Eight magnets are bonded round a motor's rotor. This part must keep them there at 16,000 rpm, even if the bond lets go.

- Magnets: 8 g each, 45 mm long, 27.9 mm across together, with their centre of mass at 12.4 mm radius.
- A ring, 27.97 mm across and 5 mm long, adjoins each end of the magnets. Holes in these rings begin 1.25 mm from the magnets and must stay open.
- The stator's bore around it is 29.5 mm; at least 0.4 mm of running gap must remain.
- It goes on without heat or force, and is then bonded.
- It must not carry the magnets' field.
- 300 a year, with no special tooling.

Between the rings and the stator there is 0.77 mm on the radius, and 0.4 mm of that belongs to the running gap. The wall has to be very thin, which is hard to turn but easy to buy. Drawn 304 tube of 1 1/8 x 0.010 inch fits: 28.575 mm outside with a 0.254 mm wall.

Its 28.07 mm bore slides over the rings with 0.05 mm all round, which the adhesive fills. The running gap is 0.46 mm. Stainless 304 hardly carries the field.

Each magnet pulls 0.008 x 0.0124 x 1,676² = 280 N. Eight of them load the wall with about 355 N at each side, or 30 MPa. The sleeve's own weight adds about 4 MPa. Even soft 304 yields only at around 200 MPa.

The tube is cut to 47 mm. It laps each ring by 1 mm and stops short of the holes.

The model, in build123d:

```python
"""Magnet sleeve."""

from build123d import *

STACK_L = 45
SLEEVE_D, SLEEVE_WALL, SLEEVE_LAP = 28.575, 0.254, 1  # 1 1/8 x 0.010 inch tube
SLEEVE_BORE, SLEEVE_L = SLEEVE_D - 2 * SLEEVE_WALL, STACK_L + 2 * SLEEVE_LAP


def across(y):
    """The plane square to the rotor's axis, Y, at y, seen looking along +Y."""
    return Plane.XZ.offset(-y)


with BuildPart() as sleeve:
    with BuildSketch(across(0)):
        Circle(SLEEVE_D / 2)
        Circle(SLEEVE_BORE / 2, mode=Mode.SUBTRACT)
    extrude(amount=-SLEEVE_L)

result = sleeve.part
```
